Our bowl feeder stands on four rubber feet. Each foot needs a part that ties it to the customer's stand.

Measure from the foot's upright axis, which is 135 mm from the machine's. The stand has M6 holes on a 350 mm circle, so 40 mm further out, and each may be 8 mm out of place in any direction. The foot can be turned about its axis before it is tightened.

A rubber block, 24.5 mm across at its lower end, is bonded to your part's upper face, 3 mm above the stand. The machine weighs 43 kg full, so each foot presses down with 43 × 9.81 / 4 = 105 N. Stay within 115 mm of the foot's axis. Indoors, dry, 0 to 40 °C. We need 1,200 a year.

The stand's holes can lie 32 to 48 mm from the foot's axis, and up to 8 mm to one side. A single slot covers both errors, because the tab also swings: 8 mm sideways at 40 mm is only about 11°. The slot is 7 mm wide for an M6 and runs from 26 to 62 mm, so the bolt's centre can sit anywhere from 29.5 to 58.5 mm.

The tab is a flat strip with round ends, laser cut from 3 mm mild steel. It lies on the stand right under the rubber, so the 105 N goes straight through it and hardly bends it. Its 25 mm width just holds the 24.5 mm rubber and leaves 9 mm of steel on each side of the slot. Another 8 mm remains beyond the slot's outer end.

It is blackened, except where the rubber bonds: there the steel is bare and primed.

The model, in OpenSCAD:

```openscad
// Foot tab.

$fn = 96;

tab_w = 25;
tab_t = 3;
tab_reach = 70;
tab_slot_w = 7;  // for an M6 bolt
tab_slot_from = 26;
tab_slot_to = 62;

// Slot along x with round ends, from x = from to x = to overall
module slot(from, to, w) {
    hull()
        for (x = [from + w / 2, to - w / 2])
            translate([x, 0]) circle(d = w);
}

linear_extrude(height = tab_t)
    difference() {
        slot(-tab_w / 2, tab_reach, tab_w);
        slot(tab_slot_from, tab_slot_to, tab_slot_w);
    }
```
